A lift stage hangs on a running No. 25 roller chain, and this part joins the two. We need one a year. The datum is the middle of the stage's cross bar, on its rear face; sideways comes first, then up.

- The bar's face is 25 mm high. Two M5 screws come through it at (−25.4, 0) and (12.7, 0) and stand out 10 mm.
- The chain runs upright at −6.2 mm, with its mid-plane 16 mm behind the face. It is 7.6 mm wide over its plates, which are 6 mm deep.
- A 2.5 mm toothed comb locks between the chain's rollers from the right, centred on the chain's mid-plane. Its two M5 screws are at (6, 14) and (6, 30).
- The chain's other run passes at −38.8 mm and must stay free.
- The pull is 834 N at most, up or down. The chain must not be bent out of line.

The chain has to be held on its own line, 16 mm off the bar, so the part is a solid spacer with a slot. It is milled from a 6061 block of 52 x 50 x 19.8 mm; no stock section has both levels.

The slot is 6.4 mm wide for 6 mm plates. Its floor lies 12.2 mm from the bar, which is 16 mm less half the chain's width. To the right the block is milled down to 14.75 mm, so that a 2.5 mm comb lying there is centred on the chain.

All four M5 threads go right through. The 834 N pull at 16 mm tips the block with 13.3 N m, at worst about its lower edge, 12 mm from the screws, or about 555 N a screw. The left edge stops at −32 mm, nearly 4 mm clear of the other run. The block rises to 38 mm to carry the upper comb screw.

The model, in CadQuery:

```python
"""Chain clamp. The chain lies between the comb, on the step, and the back of the slot."""

import math
import cadquery as cq


def chain_radius(teeth):
    return CHAIN_PITCH / 2 / math.sin(math.pi / teeth)


TUBE_W = 50
PITCH = 12.7  # hole grid of the tubes
TAPPED = 5
CORNER = 3  # the block's outer corners
CHAIN_PITCH = 6.35
CHAIN_W = 7.6
LIFT_X = 143
BACK = LIFT_X + TUBE_W / 2
LIFT_SPROCKET = 16
CHAIN_X = 184
LIFT_SHAFT = (-22.5, 85)
CLAMP_U = LIFT_SHAFT[0] + chain_radius(LIFT_SPROCKET)
CLAMP_W, CLAMP_H = (-32, 20), (-12, 38)  # chain clamp behind the stage's bottom bar, from the bar's middle
CLAMP_SLOT, CLAMP_FLOOR = 6.4, CHAIN_X - BACK - CHAIN_W / 2
COMB_T = 2.5
CLAMP_T, CLAMP_STEP = CLAMP_FLOOR + CHAIN_W, CHAIN_X - BACK - COMB_T / 2
CLAMP_SCREWS, COMB_SCREWS = [(-2 * PITCH, 0), (PITCH, 0)], [(6, 14), (6, 30)]


slot = cq.Workplane("XY", origin=(CLAMP_U, 0, CLAMP_FLOOR)).box(
    CLAMP_SLOT, 2 * TUBE_W, TUBE_W, centered=(True, True, False)
)
step = cq.Workplane("XY", origin=(CLAMP_U, 0, CLAMP_STEP)).box(
    TUBE_W, 2 * TUBE_W, TUBE_W, centered=(False, True, False)
)

clamp = (
    cq.Workplane("XY")
    .box(CLAMP_W[1] - CLAMP_W[0], CLAMP_H[1] - CLAMP_H[0], CLAMP_T, centered=False)
    .translate((CLAMP_W[0], CLAMP_H[0], 0))
    .edges("|Z")
    .fillet(CORNER)
    .cut(slot)
    .cut(step)
)

screws = (
    cq.Workplane("XY")
    .pushPoints(CLAMP_SCREWS + COMB_SCREWS)
    .circle(TAPPED / 2)
    .extrude(CLAMP_T)
)

result = clamp.cut(screws)
```
